Inside a crawler's hull a short 05B roller chain runs beside circuit boards and loose leads, and something must keep them apart. Each crawler has two such chains, so 50 guards are needed a year. Take the datum level with the pads on the hull floor, in the chain's middle plane, midway between its axles. The axles are 160 mm apart and 31 mm up, with 14-tooth sprockets, so the chain spans 9.5 to 52.5 mm in height and 4.3 mm to either side. The axle ends reach 8.5 mm toward the boards and carry clips 18.5 mm across. The boards begin at 9 mm on that side, within 95 mm of the datum lengthwise, and another chain at 5.7 mm on the other. The pads have M3 threads 12 mm toward the boards, 100 mm either way; under most of the chain the floor lies 6 mm lower. The lower run should not sag, and the room is dry.

The guard has to fit between moving chain and boards, so it is a thin channel, open on the side away from them. Its 1.6 mm web stands 1.1 mm from the chain's pins and 2 mm from the boards. A 1.6 mm roof passes 1.5 mm over the chain.

The foot is solid and 9 mm high. That puts it just under the lower run, which rests on it when it sags, so the guard is also the chain's rail. PA12 slides well against steel and doesn't conduct.

Two 20 mm eyes let the axle ends and their clips turn inside the web. Two tabs, 3 mm thick, take the screws at the ends. Sintered from powder, web, rail and tabs come as one piece 208 mm long, with no mould to pay back over 50 a year.

The part in CadQuery (millimetres):

```python
"""Chain guard. Y runs along the chain from midway between its axles, and Z up from the pads.
The chain's middle plane is at X = 29, and the boards lie toward -X."""

import cadquery as cq

CLEAR = {1.6: 1.8, 2: 2.4, 3: 3.4, 4: 4.5, 5: 5.5, 6: 6.6, 8: 9}
SIDES = (-1, 1)

TRACTOR_Z, STUB_Y = 244, (-119.5, 104.5, 264.5)  # the tractor's three axles
DECK_Z = 276

PAD_DEPTH = 63
STUB_LEVEL = TRACTOR_Z - DECK_Z
GUARD_Y, GUARD_SCREW = sum(STUB_Y[1:]) / 2, (17, 100)
RAIL_H = 9
GUARD_X, GUARD_WALL, GUARD_OUT, GUARD_H, GUARD_HALF, GUARD_TAB, GUARD_EYE = 22, 1.6, 34, 55.6, 104, 3, 20

web, roof = GUARD_X + GUARD_WALL, GUARD_H - GUARD_WALL
section = [(GUARD_X, 0), (GUARD_OUT, 0), (GUARD_OUT, RAIL_H), (web, RAIL_H), (web, roof), (GUARD_OUT, roof), (GUARD_OUT, GUARD_H), (GUARD_X, GUARD_H)]
tab = GUARD_HALF - GUARD_SCREW[1]
tab_x = GUARD_SCREW[0] - tab

guard = cq.Workplane("XZ").polyline(section).close().extrude(GUARD_HALF, both=True)
tabs = (
    cq.Workplane("XY")
    .pushPoints([((tab_x + GUARD_X) / 2, s * GUARD_SCREW[1]) for s in SIDES])
    .rect(GUARD_X - tab_x, 2 * tab)
    .extrude(GUARD_TAB)
)
screws = (
    cq.Workplane("XY")
    .pushPoints([(GUARD_SCREW[0], s * GUARD_SCREW[1]) for s in SIDES])
    .circle(CLEAR[3] / 2)
    .extrude(GUARD_TAB)
)
eyes = (
    cq.Workplane("YZ", origin=(GUARD_X, 0, 0))
    .pushPoints([(y - GUARD_Y, STUB_LEVEL + PAD_DEPTH) for y in STUB_Y[1:]])
    .circle(GUARD_EYE / 2)
    .extrude(GUARD_WALL)
)

result = guard.union(tabs).cut(screws).cut(eyes)
```
